Behind the motor of a robot joint, one part has to hold the rotor's rear bearing, the holding brake and the feet of an electronics carrier. The housing gives a flat face at z = 0 with a 70 mm bore below it, a surrounding wall of 124.4 mm bore above, four M4 threads on a 114 mm circle at 45°, and an 11 mm hole for motor leads at radius 56 mm and −22.5°; the bearing, 45 × 58 × 7 mm, lies from z = −4 to 3 and must be free to shift as the shaft warms. The brake is 102 mm across, stands on z = 6, brings four M3 screws on a 95 mm circle at 45° and reacts 6 N m, while the carrier's feet stand on z = 7 with a centring lip of 121.6 mm bore reaching 1.5 mm lower and four M3 screws on a 114 mm circle at 20°; 1000 a year are needed.

Bearing, brake and carrier must share one axis with the motor, so all their seats are turned on one 6061-T6 disc. The holes and the lead notch are then milled.

A boss of 69.94 mm centres the plate in the housing. The bearing's seat is 58.01 mm, a sliding fit, and ends in a lip 0.5 mm beyond the bearing. That is its room to float.

The brake drops into a recess 1 mm deep and 102.2 mm across. At the rim, a step of 121.54 mm centres the carrier's lip. The step lies 0.3 mm below the lip, so only the feet bear.

The plate is 7 mm thick, which gives the M3 screws at least 5 mm of thread. Their share of 6 N m is only about 32 N each at the brake. An open notch, 11 mm wide, lets the motor leads past.

The part in build123d (millimetres):

```python
"""Brake plate 40. z runs from the joint's output seam: the housing's flat face, z = 0 in the brief, lies at z = 107 here."""

from dataclasses import dataclass
from build123d import *

PITCH = {2.5: 0.45, 3: 0.5, 4: 0.7, 5: 0.8, 6: 1}
CLEARANCE = {2.5: 2.9, 3: 3.4, 4: 4.5, 5: 5.5, 6: 6.6, 10: 11}
BUTTON_HEAD = 0.55  # height of an ISO 7380 head, in thread diameters
LEAD = 0.5  # lead-in chamfer
PLAY = 0.06  # spigots and bonded seats, off the shaft's diameter
BEARING_PLAY = 0.01


@dataclass(frozen=True)
class Coupling:
    """A spigot in a socket, clocked by a dowel, with a ring of radial screws on sunk flat seats under a band; z = 0 is the band's edge."""
    r: float  # outside
    band: float  # width of the band
    bore: float  # radius of the socket
    inner: float  # radius inside the spigot
    depth: float  # of the spigot's end
    screw: int
    length: int
    count: int
    screw_at: float  # with the lip, 1.5 diameters or more from the socket's mouth
    pin: int
    pin_length: int
    band_t: float = 1
    lip: float = 0  # the socket runs on so far under the skirt of the next joint

    seat = property(lambda c: c.r - c.band_t)  # radius under the band
    fit = property(lambda c: c.bore - PLAY / 2)  # radius of the spigot
    land = property(lambda c: c.depth + (4 if c.lip else 0))  # depth of a cast socket's thick wall
    pin_at = property(lambda c: c.pin + 1 - c.lip)
    pin_sunk = property(lambda c: c.pin_length - c.pin)
    slot_w = property(lambda c: c.pin + 0.02)
    slot_depth = property(lambda c: 2 * c.pin)
    floor = property(lambda c: c.seat - BUTTON_HEAD * c.screw)  # radius under the heads
    thread = property(lambda c: c.length - (c.floor - c.bore) + 2 * PITCH[c.screw])  # depth that the tap must reach


SEAM_40 = Coupling(r=88, band=12.5, bore=79, inner=69, depth=13, screw=6, length=12, count=28, screw_at=5.5, pin=4, pin_length=10, band_t=3, lip=4.5)  # the hardest stop loads the ring of screws with 28 kN, of the 45 kN that it grips
CAP_WALL = 2.2
CAP_SCREW_IN = 7  # cap screws, from the outside
SKIRT_PLAY = 1  # round the socket's lip and the output flange, on the diameter
SEAL_CLEAR = 0.5
INPUT_SHOULDER = 2
MAGNET_OVER = 2
PLATE_T, PLATE_BOSS, BRAKE_PILOT, BEARING_W, BEARING_FLOAT = 7, 4, 1, 7, 0.5  # brake plate and rear bearing
RING_T = 2
RING_HUB = 4
RING_GAP = 0.6
RING_CLEAR = 0.7
RETAIN_T = 1
LEG_SCREW_ANGLE = 20
LEG_LIP_W = 1.2
LEG_LIP_H = 1.5
LEG_LIP_CLEAR = 0.3  # under the pilot lip of the carrier's legs, so that only the feet bear on the brake plate
BOARD_T = 1.6
BOARD_GAP = 3
GUARD_T = 3
GUARD_WALL = 3
GUARD_L = 14
GUARD_PILOT = 1.8
GUARD_FLANGE_W = 8
MOTOR_LEAD_ANGLE = -22.5


@dataclass(frozen=True)
class Module:
    size: int  # frame size of the gear
    output: Coupling
    # housing and cap
    axis: float  # height of the branch's axis
    branch: float  # axis to the far edge of the branch's band
    rim: float  # height of the cap's seam on the axis
    crown: float  # height of the cap's top on the axis
    edge: float  # radius of the cap's edge
    blend: float  # radius between barrel and branch
    cap_screws: tuple  # angle from the branch on each side, length of the pillar
    wall: float
    bulkhead: float
    pilot_d: float
    # strain wave gear
    ratio: int
    gear_d: float
    gear_t: float
    gear_pcd: float
    gear_screw: tuple  # thread, length, count
    seat: float  # height of the gear's rear face
    race_d: float  # pitch circle of its crossed rollers
    teeth: float  # width
    hub_d: float
    hub_pcd: float
    hub_screw: tuple
    hub_sink: float  # counterbore for these screws
    web: float  # of the output flange
    shoulder: float  # its rim, on which the socket's mouth bears
    seal: tuple  # track diameter, width
    input_d: float
    input_bore: float
    input_pcd: float
    input_screw: tuple
    input_end: float
    # motor
    stator_d: float
    gap_d: float
    stack: float
    winding: float
    slots: int
    poles: int
    lead_r: float
    lead_hole: float
    # shaft, bearing, brake, encoders, board
    journal: float
    bearing_d: float
    shaft_bore: float
    flats: float
    tube_d: float
    tube_bore: float
    brake_d: float
    brake_h: float
    brake_screw: tuple
    plate_screw: tuple
    screw_r: float  # of the screws in plate, carrier and board
    leg_screw: tuple
    leg_w: float
    tube_bearing: tuple  # bore, outside, width
    ring_d: float
    board_r: float
    board_bore: float
    bundle: float  # bore of the grommet, a tenth less than the bundle that it grips

    r = property(lambda m: m.output.r)
    cap_r = property(lambda m: m.r - CAP_SCREW_IN)
    skirt_d = property(lambda m: m.gear_d + SKIRT_PLAY)
    gear_tap = property(lambda m: m.gear_screw[1] - m.gear_t + 2)
    gear_z = property(lambda m: m.seat - m.gear_t)
    moat = property(lambda m: m.seat + m.gear_tap + 3 * PITCH[m.gear_screw[0]] + m.wall - 1)
    seal_z = property(lambda m: m.output.lip + m.shoulder + SEAL_CLEAR)
    seal_top = property(lambda m: m.seal_z + m.seal[1])
    flange_top = property(lambda m: m.seal_top + SEAL_CLEAR)
    rotor_z = property(lambda m: m.input_end + INPUT_SHOULDER)
    stack_z = property(lambda m: m.rotor_z + MAGNET_OVER)
    stack_top = property(lambda m: m.stack_z + m.stack)
    rotor_top = property(lambda m: m.stack_top + MAGNET_OVER)
    motor_room = property(lambda m: m.stack_top + m.winding + 1.5)
    deck = property(lambda m: m.motor_room + m.bulkhead)
    bearing_z = property(lambda m: m.deck - PLATE_BOSS)
    plate_top = property(lambda m: m.deck + PLATE_T)
    brake_z = property(lambda m: m.plate_top - BRAKE_PILOT)
    brake_r = property(lambda m: m.brake_d / 2 - 3.5)  # of its screws
    motor_ring_z = property(lambda m: m.brake_z + m.brake_h + RING_CLEAR)
    reader_z = property(lambda m: m.motor_ring_z + RING_T + RING_HUB + RING_GAP / 2)  # midway between the rings
    output_ring_z = property(lambda m: 2 * m.reader_z - m.motor_ring_z)
    roof_z = property(lambda m: m.output_ring_z + RING_CLEAR)
    tube_bearing_top = property(lambda m: m.roof_z + m.tube_bearing[2])
    roof_top = property(lambda m: m.tube_bearing_top + RETAIN_T)
    leg_r = property(lambda m: m.brake_d / 2 + 0.6)
    board_z = property(lambda m: m.roof_top + BOARD_GAP)
    board_top = property(lambda m: m.board_z + BOARD_T)
    headroom = property(lambda m: m.crown - CAP_WALL - m.board_top)
    ring_seat = property(lambda m: m.flats - 0.5)
    tube_seat = property(lambda m: m.tube_bearing[0])
    web_z = property(lambda m: -m.web)
    rotor_bearing = property(lambda m: (m.journal, m.bearing_d, BEARING_W))
    guard_d = property(lambda m: m.tube_bore + 2 * GUARD_WALL)
    guard_screw_r = property(lambda m: (m.guard_d + GUARD_FLANGE_W) / 2)
    guard_floor = property(lambda m: m.web_z + GUARD_T - 1)
    guard_z = property(lambda m: m.web_z + GUARD_PILOT)
    front_grommet_z = property(lambda m: m.guard_z - GUARD_L + BOARD_T)


LARGE = Module(
    size=40, output=SEAM_40, axis=101, branch=125, rim=163, crown=200, edge=8, blend=5, cap_screws=((30, 10), (90, 30), (150, 50)), wall=5, bulkhead=7, pilot_d=70,
    ratio=160, gear_d=170, gear_t=33, gear_pcd=158, gear_screw=(6, 45, 12), seat=55, race_d=133, teeth=17, hub_d=135, hub_pcd=118, hub_screw=(6, 20, 16), hub_sink=0,
    web=11, shoulder=3, seal=(161, 4), input_d=64, input_bore=46, input_pcd=56, input_screw=(4, 35, 6), input_end=63,
    stator_d=130, gap_d=86, stack=25, winding=6.5, slots=24, poles=20, lead_r=56, lead_hole=11,
    journal=45, bearing_d=58, shaft_bore=38, flats=42, tube_d=36, tube_bore=32, brake_d=102, brake_h=20, brake_screw=(3, 20, 4), plate_screw=(4, 14, 4),
    screw_r=57, leg_screw=(3, 40, 4), leg_w=32, tube_bearing=(35, 44, 5), ring_d=60, board_r=62, board_bore=20, bundle=5.5)
DOWN = (Align.CENTER, Align.CENTER, Align.MAX)


def circle_of(r, count, z, start=0):
    return [Rot(0, 0, start + k * 360 / count) * Pos(r, 0, z) for k in range(count)]


def half_section(*points):
    """The sketch of a turned shape through (r, z) points; a third number chamfers that corner, or rounds it if negative."""
    with BuildSketch(Plane.XZ) as sketch:
        with BuildLine():
            Polyline(*[p[:2] for p in points], close=True)
        make_face()
        for r, z, size in [p for p in points if len(p) == 3]:
            corner = sketch.vertices().sort_by_distance((r, z, 0))[0]
            if size > 0:
                chamfer(corner, size)
            else:
                fillet(corner, -size)
    return sketch.sketch


def drilled(d, depth):
    Cylinder(d / 2, depth, align=DOWN, mode=Mode.SUBTRACT)


m = LARGE

seat, pilot, recess, lip = (m.bearing_d + BEARING_PLAY) / 2, (m.pilot_d - PLAY) / 2, m.brake_d / 2 + 0.1, m.bearing_z + BEARING_W + BEARING_FLOAT
step, step_z = m.board_r - LEG_LIP_W - PLAY / 2, m.plate_top - LEG_LIP_H - LEG_LIP_CLEAR
with BuildPart() as plate:
    revolve(half_section((seat, m.bearing_z, LEAD), (pilot, m.bearing_z, LEAD), (pilot, m.deck), (m.board_r, m.deck, 0.3), (m.board_r, step_z),
                         (step, step_z), (step, m.plate_top, 0.3), (recess, m.plate_top, 0.3), (recess, m.brake_z), (m.bearing_d / 2 - 1.5, m.brake_z), (m.bearing_d / 2 - 1.5, lip), (seat, lip)))
    with Locations(circle_of(m.screw_r, m.plate_screw[2], m.plate_top, 45)):
        drilled(CLEARANCE[m.plate_screw[0]], PLATE_T)
    with Locations(circle_of(m.screw_r, m.leg_screw[2], m.plate_top, LEG_SCREW_ANGLE) + circle_of(m.brake_r, m.brake_screw[2], m.plate_top, 45)):
        drilled(3, PLATE_T)
    with BuildSketch(Plane(Rot(0, 0, MOTOR_LEAD_ANGLE) * Pos(m.lead_r, 0, m.deck))):  # notch for the motor's leads
        SlotCenterPoint((10, 0), (0, 0), m.lead_hole)
    extrude(amount=PLATE_T, mode=Mode.SUBTRACT)

result = plate.part
```
